At each corner of a quadcopter's frame this block joins two box beams, 55 × 25 mm with 2.5 mm walls, and carries a folding arm's hinge; one design serves all four corners, 4,000 a year. From the crossing of the beams' centre lines, both beams start 26 mm back, with M6 holes in their outer walls at 34 and 68 mm, ±15 mm high (cross beam), and at 36 mm, mid-height, and 66 mm, ±15 mm (side beam), plus an M4 hole at 51 mm, 15 mm up in the cross beam; cables must still pass through both. The hinge bolts on 22 mm out, square to a line 30° from the cross beam, by four M6 at ±17 × ±11.5 mm and two 4 mm dowels at ±26 mm round a 22 mm cable sleeve, a leg below takes M5 at (−14, 23) and (23, −14), a cover above at the first, and the arm brings 232 N m, 201 of it into the cross beam.

All the shape lies in plan, so one extruded section in 6061-T6, sawn 49.7 mm high, makes the block. That height slides into the beams' 50 mm hollow and leaves 0.15 mm above and below.

A tongue 50 mm long and 8 mm thick lies against each beam's outer wall. It leaves 12 of the 20 mm inside for cables, and holds eight turns of M6 thread. Four screws, each 22.7 mm from the middle of their group, share the cross beam's 201 N m at 2.2 kN each, even before the bond helps. Lead-ins at the tongues' ends ease them in.

The hinge's face is 62 mm wide, with 12 mm deep threads and dowel holes 6 mm deep. The cable hole runs straight through to the space between the tongues.

Left and right corners are mirror images. I put the M5 holes in both ends and the M4 holes above and below centre, so the same block, turned over, fits either.

The part in build123d (millimetres):

```python
"""Corner block."""

import math
from build123d import *

DOWN = (Align.CENTER, Align.CENTER, Align.MAX)
LEAD_IN = 0.5
BEAM_H = 55
BEAM_W = 25
BEAM_WALL = 2.5
BEAM_SETBACK = 26
BLOCK_H = BEAM_H - 2 * BEAM_WALL - 0.3  # slides into the beams
TONGUE_L, TONGUE_T, TONGUE_LEAD = 50, 8, 1.5  # bonded to the beam's outer wall as well as screwed
SIDE_SCREWS = [(36, 0), (66, -15), (66, 15)]  # M6, from the corner along the beam, and up
CROSS_SCREWS = [(u, z) for u in (34, 68) for z in (-15, 15)]  # M6; these joints take most of an arm's moment
STAY_U, STAY_Z = 51, 15  # M4 for the trays' gussets
BLOCK_FACE, BLOCK_FACE_W = 22, 62
BLOCK_PORTS = [(-14, 23), (23, -14)]  # M5 for the leg below and the cover above
PORT_DEPTH = 9.5
WIRE_HOLE = 22
ARM_ANGLE = 30
FORK_SCREWS = [(y, z) for y in (-17, 17) for z in (-11.5, 11.5)]
DOWELS, DOWEL_D, DOWEL_L = [(-26, 0), (26, 0)], 4, 12  # they set the fork upright on the block
DOWEL_SEAT = DOWEL_D - 0.02  # pressed into the block
FORK_THREAD = 12


def cos(degrees):
    return math.cos(math.radians(degrees))


def sin(degrees):
    return math.sin(math.radians(degrees))


def anticlockwise(points):
    turn = sum(a[0] * b[1] - a[1] * b[0] for a, b in zip(points, [*points[1:], points[0]]))
    return list(points) if turn > 0 else list(points)[::-1]


def outline(points, radius=0, inset=0, plane=Plane.XY):
    """A polygon with rounded corners, as a sketch on a plane."""
    with BuildSketch(plane) as sketch:
        Polygon(*anticlockwise(points), align=None)
        if inset:
            offset(amount=-inset, kind=Kind.INTERSECTION)
        if radius:
            fillet(sketch.vertices(), radius)
    return sketch.sketch


def bore(d, depth):
    """A plain hole from the current places, along their -z."""
    Cylinder(d / 2, depth, align=DOWN, mode=Mode.SUBTRACT)


def block_outline():
    """The corner's extruded section: a tongue for each beam, and the face that carries the fork."""
    out, skin, end = BEAM_W / 2, BEAM_W / 2 - BEAM_WALL, -BEAM_SETBACK - TONGUE_L
    back = skin - TONGUE_T
    face = [(BLOCK_FACE * cos(ARM_ANGLE) - t * sin(ARM_ANGLE), BLOCK_FACE * sin(ARM_ANGLE) + t * cos(ARM_ANGLE)) for t in (-BLOCK_FACE_W / 2, BLOCK_FACE_W / 2)]
    tongue = [(back - 3, back), (-BEAM_SETBACK, back), (end + 1, back), (end, back + 1), (end, skin - 1), (end + 1, skin), (-BEAM_SETBACK, skin), (-BEAM_SETBACK, out + 4)]
    side = [(v, u) for u, v in tongue]
    return [side[0], *side[2:], (26, -23), *face, (-18, 31), *tongue[:1:-1], tongue[0]]


def block_face():
    """The face for the fork, looking out along the arm."""
    way = Vector(cos(ARM_ANGLE), sin(ARM_ANGLE), 0)
    return Plane(way * BLOCK_FACE, x_dir=Vector(0, 0, 1).cross(way), z_dir=way)


def tongue_holes():
    """(place, thread) on the tongues' outer faces; the block is turned over for two of the corners."""
    skin = BEAM_W / 2 - BEAM_WALL
    cross = [*[(u, z, 6) for u, z in CROSS_SCREWS], *[(STAY_U, s * STAY_Z, 4) for s in (-1, 1)]]
    return [*[(Plane((skin, -u, z), z_dir=(1, 0, 0)), 6) for u, z in SIDE_SCREWS], *[(Plane((-u, skin, z), z_dir=(0, 1, 0)), d) for u, z, d in cross]]


end, top = -BEAM_SETBACK - TONGUE_L, BLOCK_H / 2
with BuildPart() as block:
    extrude(outline(block_outline()), top, both=True)
    for plane in (Plane.XZ, Plane.YZ):
        for up in (-1, 1):
            extrude(outline([(end, up * top), (end + TONGUE_LEAD, up * top), (end, up * (top - TONGUE_LEAD))], plane=plane), BEAM_W, both=True, mode=Mode.SUBTRACT)
    with Locations(block_face()):
        CounterSinkHole(WIRE_HOLE / 2, WIRE_HOLE / 2 + LEAD_IN, 2 * BLOCK_FACE, 90)
        with Locations(*FORK_SCREWS):
            bore(6, FORK_THREAD)
        with Locations(*DOWELS):
            bore(DOWEL_SEAT, DOWEL_L / 2)
    for at, d in tongue_holes():
        with Locations(at):
            bore(d, TONGUE_T)
    with Locations(*[Plane((u, v, up * top), z_dir=(0, 0, up)) for u, v in BLOCK_PORTS for up in (-1, 1)]):
        bore(5, PORT_DEPTH)

result = block.part
```
